Design the trough that stores a football table's balls and drops them all when a coin is paid. It must hold ten 35 mm balls in one row and tip about a fixed axis.

x is from the table's centre line, positive towards the coin slide; z is from the floor.
- Bulkheads: inner faces 400 mm apart. Nuts on the pins stand 8.6 mm in from each.
- Pivot: M6 pins at x −19, z 640.
- Stop: M6 pins at x 12.5, z 642.6, reaching 30 mm in.
- Two return springs, 85 mm long at rest and each 18 mm in from its bulkhead, pull towards pins at x 102, z 628.
- Balls drop in at both ends, near x 0, from z 690.
- A push bar, 20 mm wide with its underside at z 683, moves from x 47 to x −8.

At rest no ball may leave; at full push all must roll off towards negative x. The balls weigh 17 g each. 2,000 a year, dry.

One folded sheet does it: 1.2 mm galvanised steel, cut by laser and bent. A floor and a back wall at right angles make a V. At rest the floor rises 30 degrees towards the exit, so the balls lie in the root. The bar meets the back wall some 45 mm above the pivot and tips the trough 47 degrees, which leaves the floor sloping 17 degrees towards the exit.

The floor is about 375 mm long, for a row of 350 mm. Its ends are open, since the gap to each bulkhead is much smaller than a ball. Ears turned down there carry the pivot holes; over them the trough measures 380 mm, which clears the nuts on the pins.

At rest the back wall reaches z 694, just above the level at which balls come in, and has the bar, the stop pins and the springs all on its outer face. A 3 mm hole near each end takes a spring hook. Slots beside the ears let them bend without tearing the floor.

The model, in OpenSCAD:

```openscad
/*
Ball trap.

A V trough that tips about the y axis, with an ear at each end.

The origin is on the pivot's axis, midway between the bulkheads. The floor is drawn level;
at rest the trough is turned 30 degrees about the pivot, with its exit side (-x) up.
*/

$fn = 96;
eps = 0.01;

BULKHEAD_Y = 200;
TRAP_T = 1.2;
TRAP_FLOOR = 11;
TRAP_FRONT = 55;
TRAP_BACK = 23;
TRAP_H = 76;
TRAP_END = 190;
TRAP_HOOK = 50;
SPRING_Y = 182;
M6_HOLE = 6.6;
BOTH = [-1, 1];

// A flange bent up (or down) at one thickness' radius from an edge of a sheet that lies to the left of start -> end.
module flange(start, end, height, t, way = 1, level = 0) {
    along = end - start;
    middle = (start + end) / 2;
    bend = 1.5 * t; // height of the bend's centre
    steps = $fn / 4;
    outer = [for (i = [0:steps]) let (a = -90 + 90 * i / steps)
        [2 * t * cos(a), bend + 2 * t * sin(a)]];
    inner = [for (i = [0:steps]) let (a = -90 * i / steps)
        [t * cos(a), bend + t * sin(a)]];
    profile = concat(
        [[-eps, -t / 2]],
        outer,
        [[2 * t, height - t / 2], [t, height - t / 2]],
        inner,
        [[-eps, t / 2]]
    );

    translate([middle.x, middle.y, level + t / 2])
        rotate([90, 0, atan2(-along.x, along.y)])
            linear_extrude(norm(along), center = true)
                polygon([for (p = profile) [p.x, way * p.y]]);
}

// A slot along y, by its overall length and its width.
module slot(length, width) {
    hull()
        for (way = BOTH)
            translate([0, way * (length - width) / 2])
                circle(d = width);
}

module trap() {
    t = TRAP_T;
    end = TRAP_END - 2 * t;
    back = TRAP_BACK - 2 * t;
    ear = 12;

    difference() {
        union() {
            difference() {
                translate([-TRAP_FRONT, -end, TRAP_FLOOR])
                    cube([TRAP_FRONT + back, 2 * end, t]);

                // bend reliefs
                for (u = BOTH, way = BOTH)
                    translate([u * (ear + 1), way * end, TRAP_FLOOR - eps])
                        linear_extrude(t + 2 * eps)
                            slot(5, 2);
            }
            flange([back, -end], [back, end], TRAP_H - TRAP_FLOOR, t, level = TRAP_FLOOR);
            for (way = BOTH)
                flange([way * ear, way * end], [-way * ear, way * end], TRAP_FLOOR + t + 10, t, -1, TRAP_FLOOR);
        }

        // pivot
        rotate([90, 0, 0])
            cylinder(h = 2 * BULKHEAD_Y, d = M6_HOLE, center = true);

        // for the springs' hooks
        for (way = BOTH)
            translate([back, way * SPRING_Y, TRAP_HOOK])
                rotate([0, 90, 0])
                    cylinder(h = 2 * t + eps, r = 1.5);
    }
}

trap();
```
